- Layer between a hand-pulled wafer scriber and the bench. It keeps the tool from sliding and the bench from being scratched.
- Above it lies a flat aluminium plate, 210 x 210 mm, with 1.5 mm corner radii. The layer is glued to its underside.
- Four countersunk M4 screws end flush in the plate's underside. From the plate's centre they sit at x = -19 and 7 mm, y = -96.5 and 96.5 mm. Their countersinks are 9.2 mm wide, and a key must still reach them after this layer is on.
- The tool weighs about 1.3 kg. The hand pulls it forward with up to 9 N before the other hand steadies it, and may lean on it with 100 N.
- Dry room, 15 to 30 °C, glass and silicon dust, isopropanol on a wipe.
- 200 a year.

The tool is light, so its grip on the bench has to come from friction. A 9 N pull against 13 N of weight needs a coefficient of 9 / 13 = 0.7, which is rubber's territory; it is to be tested on real benches. I use nitrile rubber, which puts up with a passing wipe of isopropanol.

One full sheet supports the plate everywhere but at the screws. Even a 100 N push spreads to 100 / (210 x 210) = 0.002 MPa, so 1 mm of rubber hardly gives. The outline follows the plate, corner radii included, so no edge sticks out to be caught and peeled.

Four 9.2 mm holes match the countersinks and leave the screws open to a key. They keep 3.9 mm of rubber to the nearest edge. The sheet is laser cut, since a flat outline at 200 a year needs no die.

The model, in FreeCAD:

```python
"""Underlay."""

import FreeCAD as App
import Part
from FreeCAD import Vector

PLATE = 210
PLATE_R = 1.5
UNDERLAY_T = 1
SPAN = 178
UPRIGHT_T = 15
BOLT_XS = (-19, 7)
BOLTS = [(x, side * (SPAN + UPRIGHT_T) / 2) for side in (-1, 1) for x in BOLT_XS]
M4_SINK = 9.2

underlay = Part.makeBox(PLATE, PLATE, UNDERLAY_T, Vector(-PLATE / 2, -PLATE / 2, 0))
corners = [e for e in underlay.Edges if e.BoundBox.ZLength > UNDERLAY_T / 2]
underlay = underlay.makeFillet(PLATE_R, corners)
for x, y in BOLTS:  # a key reaches the plate's screws
    underlay = underlay.cut(Part.makeCylinder(M4_SINK / 2, UNDERLAY_T, Vector(x, y, 0)))

result = underlay
Part.show(result)
```
